Owners carry a pool cleaning robot by a ledge at its rear, which also covers a well in the deck. Measured outward from the body's centre and up from the pool floor, the well starts at 128 mm, is 133 mm wide there at deck height (139 mm), has sides that lean out by 41° from upright and a floor at 108 mm, and runs out through the body's end at 184 mm, where its floor has widened from 78 to 102 mm. Four posts in it end at a height of 126 mm, 22 mm either side of the middle at 142 and 168 mm out, each with a 3.3 mm hole through its 2.5 mm top, reached from below. A turning paddle sweeps up to 130 mm from the centre. The ledge may reach 230 mm out and must carry 70 N, the robot with a full bin, in one hand. It is used under chlorinated water and must not trap air; yearly need is 30,000.

Fingers need an open underside, so the shelf reaches 224 mm out, 40 mm past the body. To hold the robot level in one hand takes 70 N × 0.2 m = 14 N·m at the wrist, so it swings down and hangs, and its weight draws the ledge inward, out of the fingers. A lip 4 mm deep would stand only 1.3 mm below the roof behind it, and wet fingers would slip off. So the lip at the tip is 16 mm deep, which gives them 13 mm to hook behind. ABS suits the deck around it. It is moulded with 2.5 mm walls, and its skirt follows the well's slopes 0.3 mm higher, which leaves 0.2 mm square to them.

Pulled up at the tip, the shelf tips about the inner pair of posts. The outer screws then take 70 × 82 / 26 / 2 = 110 N each. A 2.9 mm tapping screw with 10.5 mm in the boss sees about 1.2 MPa on its thread cylinder.

Three upright fins, 3.4 mm thick and 39 mm apart, run from the root to the tip, so they stiffen the overhang as ribs. They start beyond the paddle's sweep, and their inner edges lean outward. Two 2.5 mm holes beside the middle fin let the air out, one from each hollow underneath. The outer one is at 219 mm, close behind the lip, where the roof is highest. At 207 mm it would miss that place: the roof rises another 1.1 mm from there to the tip, and about 0.6 mL of air would stay.

The part in CadQuery (millimetres):

```python
"""Rear fin shelf."""

from math import acos, cos, radians, tan
import cadquery as cq

BLEND = 1.2
SHUT_OFF = 4  # degrees by which an opening's edge leans where steel shuts on steel in it
PILOT = 2.4
BOSS = 6.6
END_Y = 184
TROUGH_Z = 139  # height of the deck at the well
SHELF_ROOT_Y, SHELF_TIP_Y, SHELF_ROOT_HALF, SHELF_TIP_HALF, SHELF_TIP_Z = 128, 224, 66, 42, 147
WELL_Z, SHELF_SEAT_Z = 108, 126
SHELF_SCREWS = [(22, 142), (22, 168)]
SHELF_VENTS = [(4.6, -219), (4.6, -176)]  # beside the middle fin: they let the air out from under the shelf
FIN_PITCH, FIN_T = 39, 3.4
FIN = [(-222, 136, 0), (-132, 136, 0), (-142, 150, 20), (-152.5, 195.5, 3), (-197, 201, 26)]  # (y, z, radius)


def symmetric(half):
    """The whole outline from its right half."""
    return list(half) + [(-x, y, r) for x, y, r in reversed(half)]


def pairs(places):
    return [(side * x, y) for x, y in places for side in (1, -1)]


def rect(x0, x1, y0, y1, r=0):
    return [(x0, y0, r), (x1, y0, r), (x1, y1, r), (x0, y1, r)]


def turns(corners):
    """Each corner with its radius, the way in and the way out."""
    points = [cq.Vector(x, y) for x, y, _ in corners]
    for k, point in enumerate(points):
        yield point, corners[k][2], (point - points[k - 1]).normalized(), (points[(k + 1) % len(points)] - point).normalized()


def inward(corners, by):
    """The outline moved inward, with its radii following."""
    moved = []
    for point, r, a, b in turns(corners):
        point = point + cq.Vector(-a.y - b.y, a.x + b.x) * (by / (1 + a.dot(b)))
        moved.append((point.x, point.y, r and max(r - by if a.cross(b).z > 0 else r + by, 0.3)))
    return moved


def rim(corners, z=0):
    """The outline as a wire at height z."""
    bends, lift = [], cq.Vector(0, 0, z)
    for point, r, a, b in turns(corners):
        half = acos(a.dot(b)) / 2
        middle = point + (b - a).normalized() * (r / cos(half) - r)
        bends.append((point - a * (r * tan(half)) + lift, middle + lift, point + b * (r * tan(half)) + lift, r))
    edges = []
    for (start, middle, end, r), following in zip(bends, bends[1:] + bends[:1]):
        if r:
            edges.append(cq.Edge.makeThreePointArc(start, middle, end))
        edges.append(cq.Edge.makeLine(end, following[0]))
    return cq.Wire.assembleEdges(edges)


def block(corners, z0, z1, draft=1.0, true_at=None):
    """A prism that narrows by its draft from z0 toward z1. The outline is true at z0, or at true_at."""
    true_at, lean = z0 if true_at is None else true_at, tan(radians(draft)) * (1 if z1 > z0 else -1)
    levels = [rim(inward(corners, (z - true_at) * lean), z) for z in (z0, z1)]
    return cq.Workplane(obj=cq.Solid.makeLoft(levels, True))


def post(x, y, z0, z1, d, draft=0.5):
    """A round boss or hole of diameter d at z0, which narrows by its draft toward z1."""
    height = abs(z1 - z0)
    return cq.Solid.makeCone(
        d / 2, d / 2 - height * tan(radians(draft)), height, cq.Vector(x, y, z0), cq.Vector(0, 0, 1 if z1 > z0 else -1)
    )


def along_x(corners, reach):
    """A prism along x, from -reach to reach, of an outline drawn in (y, z)."""
    solid = cq.Solid.extrudeLinear(rim(corners, -reach), [], cq.Vector(0, 0, 2 * reach))
    return cq.Workplane(obj=solid.moved(cq.Location(cq.Plane.named("YZ"))))


def under(z, slope, reach=300):
    """All that lies under a plane which has height z at y = 0 and rises with y."""
    return (
        cq.Workplane("YZ", origin=(-reach, 0, 0))
        .polyline([(-reach, 0), (reach, 0), (reach, z + slope * reach), (-reach, z - slope * reach)])
        .close()
        .extrude(2 * reach)
    )


def well_slopes():
    return block(symmetric([(57, -210, 0), (37, -120, 0)]), WELL_Z, 150, -41)


def shelf_underside(lip, foot_z):
    """What lies under the shelf's skirt: the well's slopes, and the rise toward the tip."""
    slopes = block(rect(-90, 90, -END_Y - 10, -SHELF_ROOT_Y + 4), 100, 145, SHUT_OFF).cut(well_slopes().translate((0, 0, 0.3)))
    rise = [
        (-260, WELL_Z, 0),
        (-END_Y + 1, WELL_Z, 0),
        (-END_Y + 1 - (foot_z - WELL_Z) * tan(radians(SHUT_OFF)), foot_z, 0),
        (-END_Y - 14, (foot_z + 3 * (SHELF_TIP_Z - lip)) / 4 if lip > 10 else foot_z + 6, 8),
        (-SHELF_TIP_Y + 3, SHELF_TIP_Z - lip, 0),
        (-260, SHELF_TIP_Z - lip, 0),
    ]
    return slopes, along_x(rise, 100)


SHELF = symmetric([(SHELF_TIP_HALF, -SHELF_TIP_Y, 3), (SHELF_ROOT_HALF - 3.5, -SHELF_ROOT_Y - 1.1, 1)])
SHELF_SLOPE = -(SHELF_TIP_Z - TROUGH_Z) / (SHELF_TIP_Y - SHELF_ROOT_Y)
SHELF_LEVEL = TROUGH_Z + SHELF_SLOPE * SHELF_ROOT_Y


def fin_shelf(lip, foot_z):
    shelf = (
        block(SHELF, WELL_Z + 0.3, 150, 0.7, TROUGH_Z)
        .intersect(under(SHELF_LEVEL, SHELF_SLOPE))
        .faces(">Z")
        .edges()
        .fillet(0.9)
    )

    # the room under the shelf, in two halves, rounded along the ceiling and beside the cross wall
    cross_wall = block(rect(-70, 70, -END_Y + 2.4, -END_Y + 4.2), 99, 150, -0.5)
    room = (
        block([(x, y, 1.5) for x, y, _ in inward(SHELF, 2.5)], 100, 150, 0.7, TROUGH_Z)
        .intersect(under(SHELF_LEVEL - 2.5, SHELF_SLOPE))
        .cut(cross_wall)
        .edges()
        .filter(
            lambda e: e.Center().z > SHELF_SEAT_Z
            or (e.Center().z > WELL_Z and abs(e.Center().y + END_Y - 3.3) < 2)
        )
        .fillet(BLEND)
    )
    shelf = shelf.cut(room)
    for space in shelf_underside(lip, foot_z):
        shelf = shelf.cut(space)

    fin = (
        along_x(FIN, 3)
        .intersect(block(rect(-FIN_T / 2, FIN_T / 2, -240, -120), 130, 205, 0.7, TROUGH_Z))
        .faces("<X or >X")
        .edges()
        .filter(lambda e: e.Center().z > FIN[0][1] + 1)
        .fillet(0.8)
        .cut(under(SHELF_LEVEL - 1, SHELF_SLOPE))
    )
    for x in (-FIN_PITCH, 0, FIN_PITCH):
        shelf = shelf.union(fin.translate((x, 0, 0)))

    # screw bosses
    for x, y in pairs(SHELF_SCREWS):
        shelf = shelf.union(post(x, -y, SHELF_LEVEL - SHELF_SLOPE * y - 1.5, SHELF_SEAT_Z, BOSS))

    # roots of fins and bosses
    roots = [
        edge
        for face in shelf.faces("%PLANE").vals()
        if face.Center().z > SHELF_SEAT_Z + 8
        for wire in face.innerWires()
        for edge in wire.Edges()
    ]
    shelf = shelf.newObject(roots).fillet(1)

    for x, y in pairs(SHELF_SCREWS):
        shelf = shelf.cut(post(x, -y, SHELF_SEAT_Z, SHELF_LEVEL - SHELF_SLOPE * y - 2.5, PILOT))
    for x, y in SHELF_VENTS:
        shelf = shelf.cut(post(x, y, TROUGH_Z, SHELF_TIP_Z, 2.5))
    return shelf


REAR_GRIP = (16, 127)  # depth of the lip, behind which the fingers hook, and height at which the skirt leaves the wall

result = fin_shelf(*REAR_GRIP)
```
